This lever keeps a drone's battery plugged in, and a gloved thumb releases it. Origin is its pivot, a 4 mm shoulder screw; x points away from the battery, y aft.

The battery's side lies at x -9. It carries a catch that stands out to x -5.5, is 12 tall and faces aft at about y -26. A spring ahead of the battery pushes it aft with 50 N. When the battery slides in from behind, the catch must push the lever aside by itself.

Two fixed posts have faces at x 4.5: one centred on y -18, 10.4 wide, which also seats a coil spring 6.4 by 14 that presses the lever inward; one at y 14, 8 wide. A guard begins at y 39; it and the second post stand out to x 10.5. The spring's seat in the first post ends at x 12, and a rail lies 1.2 above the lever. A thumb may press the tail with 50 N.

Wet and dirty outdoors, 100 a year.

The lever must hold 50 N without being pushed open. Its hook reaches 3 behind the catch, with a face square to the line from the pivot to the middle of the bite. The push then passes through the pivot and has no turning effect. The hook's back is a ramp, so an incoming battery moves it aside.

The front flank tapers by 9° and lies flat on the first post when open. At 26 from the pivot that moves the hook 4, enough to clear 3. The second post stops it closed.

The tail ends at y 36, short of the guard. From y 20 on, its outer face is raised to x 10.5, flush with second post and guard. A gloved thumb is about 25 wide, and a round one of that width reaches only 5.7 into the 21 wide gap between them. A slim tail would lie about 5 deep there, and opening sinks the tail's middle another 4.4, out of reach. The raised face lies only 4.5 deep at its middle when open, within the thumb's reach, and a flat knock is stopped by post and guard before it moves the hook. A 50 N thumb on the tail's end puts about 12.7 MPa in the 5.6 by 12 section at the foot of the raised face, and about twice that in the corner there, which sintered PA12 carries. The lever is 12 thick, like the catch. A pocket keeps the spring in place, and the pivot's bore has 0.3 of play against dirt.

CAD program (OpenSCAD, mm):

```openscad
// Battery latch.
// The hook's face is square to its arm, so the battery's pull doesn't open it; its back is a ramp.
// The tail is raised flush with post and guard, where a gloved thumb reaches it.

$fn = 96;
eps = 0.01;

PACK_W = 78;
LATCH_AT = [48, 62];
LATCH_T = 12;
LATCH_ARM = 26;
LATCH_TAIL = 36;
LATCH_TURN = 9;
BARB_H = 3.5;
LATCH_BITE = 3;
LATCH_R = 4.5;
LATCH_PLAY = 0.3;
STOP_AT = 14;
STOP_W = 8;
GUARD_H = 6;
SPRING_AT = 18;
SPRING_D = 6.4;
SPRING_L = 14;
SHOULDER_D = 4;

HOOK_X = PACK_W / 2 + BARB_H - LATCH_BITE;
HOOK_SLOPE = (LATCH_AT[0] - HOOK_X - LATCH_BITE / 2) / LATCH_ARM;

// A rectangle with round corners, from z = 0 up to h.
module pad(width, length, r, h) {
    linear_extrude(h)
        offset(r = r)
            square([width - 2 * r, length - 2 * r], center = true);
}

// A polygon with round corners, inner and outer, from z = 0 up to h.
module prism(points, r, h) {
    linear_extrude(h)
        offset(r = r) offset(r = -2 * r) offset(delta = r)
            polygon(points);
}

module battery_latch() {
    tip = HOOK_X - LATCH_AT[0];
    waist = STOP_AT + STOP_W / 2;
    root = LATCH_ARM + HOOK_SLOPE * (-LATCH_R - tip);

    difference() {
        prism([
            [tip, -LATCH_ARM],
            [-LATCH_R, -root],
            [LATCH_R - root * tan(LATCH_TURN), -root],
            [LATCH_R, 0],
            [LATCH_R, waist + 2],
            [LATCH_R + GUARD_H, waist + 2],
            [LATCH_R + GUARD_H, LATCH_TAIL],
            [2, LATCH_TAIL],
            [-1.5, waist],
            [-LATCH_R, 0],
            [-LATCH_R, 11 - LATCH_ARM],
            [tip, 2 - LATCH_ARM]
        ], 0.4, LATCH_T);

        translate([0, 0, -eps])
            cylinder(d = SHOULDER_D + LATCH_PLAY, h = LATCH_T + 2 * eps);

        // the spring's seat, which the rail shuts above
        translate([-2, -SPRING_AT, LATCH_T])
            rotate([90, 0, 90])
                pad(SPRING_D + 0.5, SPRING_D + 0.5 + LATCH_T, SPRING_D / 2, SPRING_L);
    }
}

battery_latch();
```
